Core of the rudder of a 9 kg unmanned aircraft; a glass-cloth skin 0.15 mm thick is folded round it afterwards.

- Fin: 14 mm thick, 367 mm high, upright rear edge 1.7 mm ahead of the hinge line. The hinge line lies 4 mm inside the fin's right face.
- Three hinges, 30, 180 and 330 mm above the fin's root. Their leaves are 1 mm thick and 14 mm wide, and reach 10.5 mm behind the hinge line.
- A 2 mm control horn is bonded in from the left, 62 mm above the root, with its eye 28 mm from the hinge line.
- Swing: 25° each way.
- Area: at least 0.02 m².
- Air load 0.08 N·m about the hinge; the servo can push the horn with 50 N.
- It sits at the far end of the tail, so mass counts.
- 60 a year.

The cloth carries the load, so the core only has to hold its shape, pass the forces of horn and hinges into the cloth, and be light. Solid PVC foam of 60 kg/m³ weighs about 10 g here, too little for hollowing to pay.

The section is the same all the way up: 14 mm thick at the hinge, 1.5 mm at the trailing edge, 66 mm deep and 363 mm long, which gives 0.024 m². It can be sawn from one bevelled strip.

The hinge lies near the right face, so the front is cut back at 32° on the left. That clears the 25° swing with the skin on.

A 32 mm saw disc cuts the three hinge slots, 1 mm wide and 11.5 mm deep behind the hinge line. The horn's slot is 30 mm long and stops 2.5 mm short of the right face, so that skin stays whole. The hinge slots and the floor of the horn's slot run parallel to the right face, on which the strip lies while they are cut.

The part in FreeCAD (millimetres):

```python
"""Rudder. The hinge line is the y axis, upward from the fin's root at y = 0; x points forward and z to the right.
The piece is turned 5.4 degrees about y, so that its right face, here the upper one, is level."""

import math
import FreeCAD as App
import Part
from FreeCAD import Vector

TE = 1.5
AILERON_THICK = 20
HINGE_GAP = 1.7
LEAF_T = 1
SLOT_D = 32
SLOT_BACK = 4.5
HORN_T = 2
HORN_SLOT = (-44, -14)
HORN_BITE = 11.5
RUDDER_HORN = -28
TAIL_THICK = 14
TAIL_HINGE_Z = 3
TAIL_WEDGE = 30
RUDDER_CHORD = 66
FIN_HEIGHT = 367
RUDDER_HINGES, RUDDER_Y, RUDDER_FOOT = (30, 180, 330), 62, 4


def cos(angle):
    return math.cos(math.radians(angle))


def sin(angle):
    return math.sin(math.radians(angle))


def tan(angle):
    return math.tan(math.radians(angle))


def prism_y(corners, ys):
    """corners are (x, z)."""
    points = [Vector(x, ys[0], z) for x, z in corners]
    face = Part.Face(Part.makePolygon(points + points[:1]))
    return face.extrude(Vector(0, ys[1] - ys[0], 0))


TAIL_SECTION = dict(top=TAIL_THICK / 2 - TAIL_HINGE_Z, bottom=-TAIL_THICK / 2 - TAIL_HINGE_Z, tail=-TAIL_HINGE_Z - TE / 2, wedge=TAIL_WEDGE)
RUDDER = dict(TAIL_SECTION, chord=RUDDER_CHORD, eye=RUDDER_HORN, span=(RUDDER_FOOT, FIN_HEIGHT), hinges=RUDDER_HINGES, horn_y=RUDDER_Y)


def skin_z(surface, side, x):
    """Height of the upper (side 1) or lower skin at x."""
    front, rear = (surface["top"], surface["tail"] + TE) if side > 0 else (surface["bottom"], surface["tail"])
    return front + (front - rear) * x / surface["chord"]


def surface_section(surface):
    """Corners (x, z); a wedge under the hinge gives room to swing."""
    foot = -HINGE_GAP + (surface["bottom"] + 2) * tan(surface["wedge"])
    ends = [(-HINGE_GAP, 1), (-surface["chord"], 1), (-surface["chord"], -1), (foot, -1)]
    return [*((x, skin_z(surface, side, x)) for x, side in ends), (-HINGE_GAP, -2)]


def lay(surface):
    """The skin opposite the horn, to which the slots are parallel: its side, its slope about y and the height of the horn slot's floor."""
    side = 1 if surface["eye"] < 0 else -1
    angle = -math.degrees(math.atan2(skin_z(surface, side, 0) - skin_z(surface, side, -1), 1))
    return side, angle, skin_z(surface, side, 0) * cos(angle) - side * (surface["top"] - surface["bottom"] - HORN_BITE)


def laid(surface, corners):
    """Corners (x, z) in the surface's own axes, in which that skin is level."""
    angle = lay(surface)[1]
    return [(x * cos(angle) - z * sin(angle), x * sin(angle) + z * cos(angle)) for x, z in corners]


def slot_face(xs, y, z, width):
    """A level round-ended slot along x, between xs overall."""
    r = width / 2
    x0, x1 = xs[0] + r, xs[1] - r
    a, b = Vector(x0, y - r, z), Vector(x1, y - r, z)
    c, d = Vector(x1, y + r, z), Vector(x0, y + r, z)
    edges = [
        Part.LineSegment(a, b).toShape(),
        Part.Arc(b, Vector(xs[1], y, z), c).toShape(),
        Part.LineSegment(c, d).toShape(),
        Part.Arc(d, Vector(xs[0], y, z), a).toShape(),
    ]
    return Part.Face(Part.Wire(edges))


surface = RUDDER

side, _, floor = lay(surface)
part = prism_y(laid(surface, surface_section(surface)), surface["span"])
for y in surface["hinges"]:
    part = part.cut(Part.makeCylinder(SLOT_D / 2, LEAF_T, Vector(SLOT_BACK, y, -LEAF_T / 2)))
horn_slot = slot_face(HORN_SLOT, surface["horn_y"], floor, HORN_T)
part = part.cut(horn_slot.extrude(Vector(0, 0, -side * AILERON_THICK)))

result = part
Part.show(result)
```
